Link between a servo arm and a control horn on a small aircraft. Measured from the servo arm's pin, the horn's pin is 118.5 mm away in neutral, in a straight line with nothing between.

Both ends carry a bought nylon clevis. Its barrel ends 18 mm from its pin and has an M2 thread 9 mm deep. An M2 nut, 1.6 mm thick, locks each one. Both levers are 18 mm long, and the neutral has to be adjustable by a few degrees either way.

The servo stalls at 0.3 N m, so the rod sees 17 N in push and in pull. It lies in the open on top of the wing, in dew. We need 6,000 a year.

The thread decides the thickness, and push must allow it. A 1.7 mm steel wire, pinned 118.5 mm apart, buckles at π² × 190,000 × 0.410 / 118.5² = 55 N, three times the stall load. In pull, the thread's core carries about 10 MPa.

Stainless 304 needs no coating against dew. The wire is straightened and cut, and an M2 thread is rolled on each end. Rolling raises the crests above the wire, so the thread needs no turning, but the stock must be close to the thread's pitch diameter, which is 1.72 mm at most for M2. A 1.8 mm wire is 0.08 mm over that: its thread would come out oversize and bind in the lock nut. So the wire is 1.7 mm.

The barrels' ends are 82.5 mm apart. A length of 94 mm puts nearly 6 mm of thread into each clevis. The threads are 12 mm long, which leaves room for the lock nut and for adjustment. On an 18 mm lever, 1 mm of length turns the surface by 3°, so one turn of a clevis gives about 1.3°.

The model, in CadQuery:

```python
"""Pushrod. Straight wire along y, with M2 rolled on each end.
Origin: the rod's end at the servo, 12 mm from the servo arm's pin; +y points to the horn."""

import math
import cadquery as cq

SERVO_AHEAD, SERVO_DOWN = 116, 12  # ahead of the hinge, below its plane
ARM_R = 18
HORN_R = 18
WIRE = 1.7  # M2 is rolled on it: no thicker than the thread's pitch diameter, 1.72 at most
CLEVIS_FORK, CLEVIS_BARREL, ROD_IN, ROD_THREAD = 9, 9, 6, 12  # the clevis sets the neutral: 1 mm of rod is 3 degrees

PIN_TO_PIN = math.sqrt(math.hypot(HORN_R + SERVO_DOWN, SERVO_AHEAD) ** 2 - ARM_R**2)  # the arm stands square to the pushrod
ROD_FROM = CLEVIS_FORK + CLEVIS_BARREL - ROD_IN
ROD_LONG = round(PIN_TO_PIN - 2 * ROD_FROM)

rod = cq.Workplane("XZ").circle(WIRE / 2).extrude(-ROD_LONG)
for y in (0, ROD_LONG - ROD_THREAD):
    rod = rod.union(cq.Workplane("XZ", origin=(0, y, 0)).circle(2 / 2).extrude(-ROD_THREAD))

result = rod
```
